- Guides two cable conduits where they leave a robot's upper arm and loop toward the elbow.
- Datum: midway between two bosses on the arm; x along their line, y away from the arm.
- Bosses: 32 mm across, at x = ±57, each with an M8 thread 16 mm deep.
- Conduits: 40 mm outside, crossing the x–y plane squarely at (12, 48) and (−14, 104). Each lies in a split rubber grip, 18 mm long and 44.4 mm outside when free, which is squeezed into a 44 mm bore.
- Pull: up to 100 N along each conduit as the arm moves.
- The screws must be reachable from above with the conduits in place.
- Workshop air and some hot scale. 20 a year.

Both conduits cross one plane, so a flat plate with two rings holds them. I cut the outline from 19.05 mm aluminium plate, just thicker than the grips are long. The ring holes are cut 2 mm small all round and then bored to 44 mm, because a cut edge is too rough for an even grip.

Each ring has an 8 mm wall. A 40 mm wide web ties the lower one to a foot 136 mm long and 16 mm high. The rings end at x = 42 and −44, so an M8 head at ±57 is free from straight above.

The pull bends the plate across its thickness. At the lower ring, 100 N at 56 mm makes 5.6 N m, and its two walls have 16 × 19.05² / 6 = 968 mm³, so the stress is 6 MPa.

CAD program (build123d, mm):

```python
"""Arm clamp. z = 0 is one face of the plate; the brief's datum lies in the middle of its thickness, at z = 9.525."""

import math
from collections import namedtuple
from build123d import *

CUT = Mode.SUBTRACT
X, Y, Z = Vector(1, 0, 0), Vector(0, 1, 0), Vector(0, 0, 1)


def polar(r, angle):
    return r * math.cos(math.radians(angle)), r * math.sin(math.radians(angle))


def facing(way, x=0, y=0, z=0):
    """A frame at a point, with its z along way; its x is the piece's y if it looks along x, else the piece's x."""
    return Plane((x, y, z), x_dir=Y if abs(Vector(way).X) > 0.9 else X, z_dir=way).location


HERE = Location()


def outline(points, smooth=()):
    """A face in XY. A point (x, y, r) is a rounded corner; smooth lists (first, last) runs of points that lie on a spline."""
    spots = [Vector(p[0], p[1]) for p in points]
    edges, k, runs = [], 0, dict(smooth)
    while k < len(spots):
        last = runs.get(k, k + 1)
        edges.append(Edge.make_spline(spots[k:last + 1]) if k in runs else Edge.make_line(spots[k], spots[last % len(spots)]))
        k = last
    face = Face(Wire(edges))
    for p in points:
        if len(p) > 2:
            face = face.fillet_2d(p[2], [min(face.vertices(), key=lambda v: math.dist((v.X, v.Y), p[:2]))])
    return face


def hull(*circles):
    """The taut outline round circles (x, y, r) that are listed anticlockwise."""
    ways = []
    for (ax, ay, ar), (bx, by, br) in zip(circles, circles[1:] + circles[:1]):
        ways.append(math.degrees(math.atan2(by - ay, bx - ax) - math.acos((ar - br) / math.dist((ax, ay), (bx, by)))))
    rim = lambda c, angle: Vector(c[0], c[1]) + Vector(*polar(c[2], angle))
    edges = []
    for k, c in enumerate(circles):
        turn = (ways[k] - ways[k - 1]) % 360
        edges += [Edge.make_three_point_arc(*(rim(c, ways[k - 1] + turn * f) for f in (0, 0.5, 1))),
                  Edge.make_line(rim(c, ways[k]), rim(circles[(k + 1) % len(circles)], ways[k]))]
    return Face(Wire(edges))


def prism(section, z0, z1, at=HERE):
    face = section if isinstance(section, Face) else outline(section)
    return Solid.extrude(face.moved(Pos(0, 0, z0)), Z * (z1 - z0)).moved(at)


def drum(d, z0, z1, at=HERE):
    return Solid.make_cylinder(d / 2, abs(z1 - z0)).moved(at * Pos(0, 0, min(z0, z1)))


def spun(profile, at=HERE, angle=360):
    """Revolves points (radius, z) about z."""
    face = profile if isinstance(profile, Face) else outline(profile)
    return Solid.revolve(face.moved(Rot(90, 0, 0)), angle, Axis.Z).moved(at)


def block(x0, x1, y0, y1, z0, z1, r=0, at=HERE):
    """A box whose upright edges have the radius r."""
    return prism([(x, y, r) if r else (x, y) for x, y in ((x0, y0), (x1, y0), (x1, y1), (x0, y1))], z0, z1, at)


Seat = namedtuple("Seat", "at d high cored fit", defaults=(0, 0))   # a round face or bore, cut from high down to the origin; cored: the hole that is there already; fit: the height of a fit's mouth
Spigot = namedtuple("Spigot", "at d high outer")                        # the same between a spigot of d, which stays, and outer
Flat = namedtuple("Flat", "at length width high cutter", defaults=(0,))   # a face that is milled right across, along x; cutter: a slim end mill that stays inside it
Spot = namedtuple("Spot", "at d high")                                  # a spot face, from a flat drill
Backface = namedtuple("Backface", "at d high edge")                     # a ring that looks away from the tool, between d and the bore or rim (edge) that a disc cutter comes past
Keyway = namedtuple("Keyway", "at length width high")                   # a slot with round ends, along x
Hole = namedtuple("Hole", "at d deep kind head sunk fine", defaults=("drill", 0, 0, False))   # from the origin down: drill, ream or tap, each also "through"; head, sunk: a counterbore; fine: a port's thread
PITCH = {3: 0.5, 4: 0.7, 5: 0.8, 6: 1, 8: 1.25, 10: 1.5, 12: 1.75, 20: 2.5}
PORT_PITCH = {10: 1, 12: 1.5, 16: 1.5}      # DIN 3852 ports, for screw plugs and hose fittings
CLEAR = {3: 3.4, 4: 4.5, 5: 5.5, 6: 6.6, 8: 9, 10: 11, 12: 13.5, 16: 17.5, 20: 22}
COUNTERBORE = {4: 8, 5: 10, 6: 11, 8: 15, 10: 18, 12: 20}
POINT = 0.3             # height of a 118 degree drill point, in diameters
LEAD_IN = 0.6           # chamfer at the mouth of a seat


def pitch_of(hole):
    return (PORT_PITCH if hole.fine else PITCH)[hole.d]


def passing(at, spots, m, thick, sunk=0):
    return [Hole(at * Pos(*s), CLEAR[m], thick, "drill through", COUNTERBORE[m] if sunk else 0, sunk) for s in spots]


def drill_depth(hole):
    """How far the drill's full diameter goes."""
    return hole.deep + (1 if "through" in hole.kind else 2.5 * pitch_of(hole) if hole.kind == "tap" else 0.6 if hole.kind == "ream" else 0.1 if hole.kind == "ream to the floor" else 0)


def drill_size(hole):
    return round(hole.d - pitch_of(hole) + 1e-6, 1) if "tap" in hole.kind else round(hole.d - 0.2, 1) if "ream" in hole.kind and hole.d <= 13 else hole.d - 0.5 if "ream" in hole.kind else hole.d


def removed(cut):
    """What a machining feature takes away."""
    if isinstance(cut, Seat):
        r = cut.d / 2
        mouth = [(r, cut.fit - LEAD_IN), (r + LEAD_IN + cut.high - cut.fit, cut.high)] if cut.fit else [(r, cut.high)]
        return spun([(0, 0), (r, 0), *mouth, (0, cut.high)], cut.at)
    if isinstance(cut, Spigot):
        return spun([(cut.d / 2, 0), (cut.outer / 2, 0), (cut.outer / 2, cut.high), (cut.d / 2, cut.high)], cut.at)
    if isinstance(cut, Spot):
        return drum(cut.d, 0, cut.high, cut.at)
    if isinstance(cut, Backface):
        small, large = sorted((cut.d / 2, cut.edge / 2 - math.copysign(1, cut.d - cut.edge)))
        return spun([(small, -cut.high), (large, -cut.high), (large, 0), (small, 0)], cut.at)
    if isinstance(cut, Flat):
        return block(-cut.length / 2, cut.length / 2, -cut.width / 2, cut.width / 2, 0, cut.high, cut.cutter / 2, cut.at)
    if isinstance(cut, Keyway):
        reach = (cut.length - cut.width) / 2
        return prism(hull((reach, 0, cut.width / 2), (-reach, 0, cut.width / 2)), 0, cut.high, cut.at)
    r, top, core, floor = cut.d / 2, 0.5, drill_size(cut) / 2, drill_depth(cut)
    mouth = [(0, top), (cut.head / 2, top), (cut.head / 2, -cut.sunk), (r, -cut.sunk)] if cut.head else [(0, top), (r, top)]
    if "through" in cut.kind:
        return spun([*mouth, (r, -floor), (0, -floor)], cut.at)
    under = [(core, -cut.deep), (core, -floor)] if floor > cut.deep else []
    return spun([*mouth, (r, -cut.deep), *under, (0, -floor - 2 * POINT * core)], cut.at)


def machine(cuts):
    """Takes the features out of the part that is being built: faces and seats first, then holes."""
    for cut in cuts:
        if not isinstance(cut, Hole):
            add(removed(cut), mode=CUT)
    if holes := [removed(cut) for cut in cuts if isinstance(cut, Hole)]:
        add(holes, mode=CUT)


def bearing_seat(at, d, deep, cored=0):
    """An H7 bore with a lead-in, deep under the face at the frame's origin."""
    return Seat(at * Pos(0, 0, -deep), d, deep + 0.5, cored, deep)


CLAMP_BOLTS = [(-57, 0), (57, 0)]
CONDUIT_D = 40
CLAMP_T, RING_STOCK = 19.05, 2              # the rings are cut this much small all round, and bored
GRIP_D = CONDUIT_D + 4
ARM_CLAMP_RINGS = [(12, 48, GRIP_D), (-14, 104, GRIP_D)]
CLAMP_FOOT = 16


def clamp_outline(rings, bolts):
    """A foot, and a web that runs from it through the rings."""
    root = (rings[0][0], CLAMP_FOOT / 2)
    with BuildSketch() as clamp:
        add(outline([(x, y) for y, ends in ((0, 1), (CLAMP_FOOT, -1)) for x in (bolts[0][0] - 11, max(bolts[1][0] + 11, root[0] + 20))[::ends]]))
        add(outline([(root[0] - 20, root[1]), (root[0] + 20, root[1]), (root[0] + 20, rings[0][1]), (root[0] - 20, rings[0][1])]))
        add(hull(*((x, y, 16) for x, y, _ in rings)))
        for rim, mode in ((8, Mode.ADD), (-RING_STOCK, CUT)):
            for x, y, bore in rings:
                with Locations((x, y)):
                    Circle(bore / 2 + rim, mode=mode)
    return clamp.sketch.face()


def clamp_cuts(rings, bolts):
    bores = [bearing_seat(Pos(x, y, CLAMP_T), bore, CLAMP_T + 0.5, bore - 2 * RING_STOCK) for x, y, bore in rings]
    return bores + passing(facing(Y, 0, CLAMP_FOOT, CLAMP_T / 2), bolts, 8, CLAMP_FOOT)


rings = ARM_CLAMP_RINGS
bolts = CLAMP_BOLTS

with BuildPart() as clamp:
    extrude(clamp_outline(rings, bolts), amount=CLAMP_T, dir=Z)
    machine(clamp_cuts(rings, bolts))

result = clamp.part
```
